The lead screw in our ram is held at one end only. Its free end stands inside the hollow push rod and needs steadying there, or it will whip and rattle.

The screw is 16 mm across and its end face has an M6 thread, 13 mm deep. The rod is stainless steel with a 21 mm bore. At assembly the rod goes on over this part through an M22 × 1 internal thread, 21 mm across its crests. The screw turns at 80 rpm while the rod slides past at 16 mm/s over 400 mm. The load is only the weight and slight bow of the screw, a few newtons. There is grease, and no limit on length ahead of the screw. Quantity: 4,000 a year.

A plain bronze collar is enough for a few newtons. Phosphor bronze runs on stainless steel with little grease, where a steel collar could gall and score the bore.

The outside is 20.6 mm. That passes the rod's thread crests with 0.4 mm to spare and leaves 0.2 mm all round in the 21 mm bore. Chamfers of 0.5 mm on both edges help the rod over it.

It is 10 mm long, so an M6 × 20 screw through it puts 10 mm into the 13 mm of thread. The 6.2 mm hole lets the collar sit at most 0.1 mm off centre, half of the running clearance. All of it is turned from bar.

The model, in CadQuery:

```python
"""Tip guide."""

import cadquery as cq

TIP_D = 20.6
TIP_L = 10
TIP_HOLE = 6.2
EDGE = 0.5

result = (
    cq.Workplane("XY")
    .circle(TIP_D / 2)
    .extrude(TIP_L)
    .faces("<Z or >Z")
    .edges()
    .chamfer(EDGE)
    .cut(cq.Workplane("XY").circle(TIP_HOLE / 2).extrude(TIP_L))
)
```
